- Output shaft of an air-driven 90° wrist, turned by one rack and stopped by another on the opposite side.
- Datum: shaft axis, z = 0 at the racks' mid-height, output upward.
- Racks: module 1, 20°, pitch lines 8.3 mm from the axis, bearing over about 9 mm of height. A quarter turn must move them 12.57 mm.
- Bearings, 10 mm bore: z = −17 to −11 and 11 to 17. Loose 4.5 mm spacers fill the space from each to the toothed part.
- Assembly: output end first, from below, through a 22 mm pocket, between the racks and through the upper bearing, already fixed in the housing. The lower bearing goes in with the shaft.
- Gripper: split clamp, 10 mm nominal, needing 15 mm above the housing top at z = 20. Tip below z = 47.
- Loads: 9.6 N·m and 1,375 N across the teeth at a hard stop; 250 N sideways at the tip; 49 N upward.
- 3,000 a year.

The travel fixes a rolling radius of 8 mm, so module 1 gives 16 teeth. A shift of +0.3 avoids undercut and suits the 8.3 mm pitch lines. The tips are 18.6 mm across and pass the 22 mm pocket, so teeth and shaft are one piece of 42CrMo4, turned, hobbed, hardened and ground.

The teeth are 13 mm wide, which fills the space between the spacers. Countersinks in the gaps point their upper ends, so that they find the racks during blind assembly.

The lower journal is 10.005 mm for a press fit; the upper is 9.99 mm and slides. Undercuts of 9.4 mm let the grinding wheel run out. The output's diamond knurl is 9.9 mm over its crests, so that the bearing passes over it, and it stands 16.5 mm above the housing.

A 250 N knock at the tip acts 22.5 mm from the upper bearing's centre and makes 57 MPa.

The model, in CadQuery:

```python
"""Pinion shaft. Here z = 0 lies 43 mm below the racks' mid-height, the brief's datum."""

from math import acos, asin, cos, pi, radians, sin, sqrt, tan
import cadquery as cq

BODY_H = 63
CASE_H = 40
BORE_Z = BODY_H - CASE_H / 2
MODULE = 1
TEETH = 16
SHIFT = 0.3
PRESSURE_ANGLE = 20
BACKLASH = 0.04  # off each member's teeth
GEAR_W = 13  # the pointed ends stay clear of where the racks bear
GEAR_EDGE = 0.5
POINTING_D = 3.6  # a countersink in each gap points the upper ends of the teeth, so that they find the racks' gaps
POINTING_ANGLE = 60
POINTING_DEPTH = POINTING_D / 2 / tan(radians(POINTING_ANGLE / 2))
PITCH = pi * MODULE
PITCH_R = MODULE * TEETH / 2
RACK_LINE = PITCH_R + SHIFT * MODULE
TIP_R = RACK_LINE + MODULE
ROOT_R = RACK_LINE - 1.25 * MODULE
BEARING_BORE = 10
BEARING_W = 6
SPACER_L = 4.5
LOWER_BEARING_Z = BORE_Z - GEAR_W / 2 - SPACER_L - BEARING_W
LOWER_JOURNAL_D = BEARING_BORE + 0.005  # k5, pressed
UPPER_JOURNAL_D = BEARING_BORE - 0.01  # g6, slides
KNURL_D = 9.9  # over the crests, which the wheels raise from a smaller blank, so that bearing and spacer pass over them
KNURL_TEETH = 24
KNURL_PITCH = 2.25  # along the axis; the grooves run at 30 degrees to it
KNURL_DEPTH = 0.3
KNURL_ROOT = 0.3  # width of a groove's floor, along the axis
KNURL_VEE = 100
KNURL_ROWS = 14  # a plain collar stands between the knurl and the top face
SHAFT_OUT = 16.5
SHAFT_EDGE = 0.5
SHAFT_FOOT_Z = LOWER_BEARING_Z - SHAFT_EDGE
SHAFT_TIP_Z = BODY_H + SHAFT_OUT
KNURL_Z = SHAFT_TIP_Z - KNURL_ROWS * KNURL_PITCH / 2
JOURNAL_LEAD = 0.3
UNDERCUT_D = 9.4  # run-out for the grinding wheel
UNDERCUT_W = 1.5


def pinion_section():
    """Involute teeth, one of them on +x."""
    alpha = radians(PRESSURE_ANGLE)
    base_r = PITCH_R * cos(alpha)
    involute = lambda angle: tan(angle) - angle
    thickness = PITCH / 2 + 2 * SHIFT * MODULE * tan(alpha) - BACKLASH
    half = lambda r: thickness / (2 * PITCH_R) + involute(alpha) - involute(acos(min(base_r / r, 1)))
    polar = lambda r, angle: (r * cos(angle), r * sin(angle))
    radii = [base_r + (TIP_R - base_r) * (k / 5) ** 1.5 for k in range(6)]

    # Root fillets, between the radial feet of the flanks and the root circle
    fillet_r = 0.3 * MODULE
    foot_r = sqrt((ROOT_R + fillet_r) ** 2 - fillet_r**2)
    foot = half(base_r)
    root = foot + asin(fillet_r / (ROOT_R + fillet_r))

    step = 2 * pi / TEETH
    section = cq.Workplane("XY").moveTo(*polar(foot_r, -foot))
    for tooth in range(TEETH):
        mid = tooth * step
        section = (
            section.lineTo(*polar(base_r, mid - foot))
            .spline([polar(r, mid - half(r)) for r in radii[1:]], includeCurrent=True)
            .threePointArc(polar(TIP_R, mid), polar(TIP_R, mid + half(TIP_R)))
            .spline([polar(r, mid + half(r)) for r in radii[-2::-1]], includeCurrent=True)
            .lineTo(*polar(foot_r, mid + foot))
            .tangentArcPoint(polar(ROOT_R, mid + root), relative=False)
            .threePointArc(polar(ROOT_R, mid + step / 2), polar(ROOT_R, mid + step - root))
            .tangentArcPoint(polar(foot_r, mid + step - foot), relative=False)
        )
    return section.close()


def knurl_diamond():
    """What stands between two right-hand and two left-hand grooves, on +x."""
    root_r = KNURL_D / 2 - KNURL_DEPTH
    sections = []
    for rise in (-0.05, KNURL_DEPTH - 0.01):
        x = root_r + rise
        along = (KNURL_PITCH - KNURL_ROOT) / 2 - rise * tan(radians(KNURL_VEE / 2))
        across = along * 2 * pi * x / (KNURL_TEETH * KNURL_PITCH)
        points = [(x, across, 0), (x, 0, along), (x, -across, 0), (x, 0, -along)]
        sections.append(cq.Wire.makePolygon([cq.Vector(*p) for p in points], close=True))
    return cq.Solid.makeLoft(sections, True)


teeth, diamond = pinion_section(), knurl_diamond()

# Pinion
gear = teeth.extrude(2 * GEAR_W).translate((0, 0, BORE_Z - GEAR_W))
pointing = cq.Solid.makeCone(0, POINTING_D / 2, POINTING_DEPTH, pnt=cq.Vector(0, 0, -POINTING_DEPTH))
countersinks = (
    cq.Workplane("XY", origin=(0, 0, BORE_Z + GEAR_W / 2))
    .polarArray(RACK_LINE, 180 / TEETH, 360, TEETH)
    .eachpoint(lambda loc: pointing.moved(loc), True)
)
shaft = (
    cq.Workplane("XY", origin=(0, 0, BORE_Z))
    .cylinder(GEAR_W, TIP_R)
    .edges("%CIRCLE")
    .chamfer(GEAR_EDGE)
    .intersect(gear)
    .cut(countersinks)
)

# Journals, each behind an undercut at the pinion
shaft = shaft.union(
    cq.Workplane("XY", origin=(0, 0, BORE_Z)).cylinder(GEAR_W + 2 * UNDERCUT_W, UNDERCUT_D / 2)
)
for side, d, end_z, lead in ((-1, LOWER_JOURNAL_D, SHAFT_FOOT_Z, SHAFT_EDGE), (1, UPPER_JOURNAL_D, KNURL_Z, JOURNAL_LEAD)):
    start_z = BORE_Z + side * (GEAR_W / 2 + UNDERCUT_W)
    journal = (
        cq.Workplane("XY", origin=(0, 0, start_z))
        .circle(d / 2)
        .extrude(end_z - start_z)
        .faces(">Z" if side > 0 else "<Z")
        .edges()
        .chamfer(lead)
    )
    shaft = shaft.union(journal)

# Output end, 10 mm nominal: diamond knurl for the gripper's split clamp
shaft = shaft.union(
    cq.Workplane("XY", origin=(0, 0, KNURL_Z))
    .circle(KNURL_D / 2 - KNURL_DEPTH)
    .extrude(SHAFT_TIP_Z - KNURL_Z)
)
knurl = (
    cq.Workplane("XY")
    .pushPoints(
        [
            cq.Location(
                cq.Vector(0, 0, SHAFT_TIP_Z - row * KNURL_PITCH / 2),
                cq.Vector(0, 0, 1),
                (row + 2 * k) * 180 / KNURL_TEETH,
            )
            for row in range(1, KNURL_ROWS)
            for k in range(KNURL_TEETH)
        ]
    )
    .eachpoint(lambda loc: diamond.moved(loc), True)
)

result = shaft.union(knurl, clean=False)
```
